A 600/5 A current transformer for 12 kV is cast in resin, and this part is its magnetic circuit. The primary is a straight copper bar, 44 x 10 mm, on the core's axis. The secondary has 120 turns wound on the core and builds up 4 mm on every face. Keep at least 10 mm of resin between bar and winding. Along the bar, the terminals leave 120 mm free; across it, the cast body is 150 mm wide. The secondary loop has 0.6 Ω in all. The output should stay in proportion up to 6 kA at 50 Hz. We make 800 a year, and the core must survive winding and casting without losing its shape.

A ring without a joint needs the least magnetising current, so I wind the core from grain-oriented strip, where the flux follows the rolling direction all the way round. Bending strains the strip and raises that current, so the wound ring is annealed at about 800 °C. Only then does resin go in, which holds the turns together for the winder and the mould.

The bar's corners lie on a 45 mm circle. With 10 mm of resin and 4 mm of winding all round, the bore must be at least 73 mm. I take 76 mm, which leaves 11 mm of resin.

At 6 kA the secondary carries 50 A and needs 50 x 0.6 = 30 V. A ring 110 mm outside and 50 mm long has 17 x 50 = 850 mm² of section, of which about 95%, or 810 mm², is steel. The flux density is 30 / (4.44 x 50 x 120 x 0.00081) = 1.4 T, below saturation for this steel.

Wound, it measures 118 mm across and 58 mm long, so resin surrounds it inside the body and between the terminals.

The model, in CadQuery:

```python
"""CT core."""

import cadquery as cq

CT_CORE = (76, 110, 50)

result = (
    cq.Workplane("XY")
    .circle(CT_CORE[1] / 2)
    .circle(CT_CORE[0] / 2)
    .extrude(CT_CORE[2] / 2, both=True)
)
```
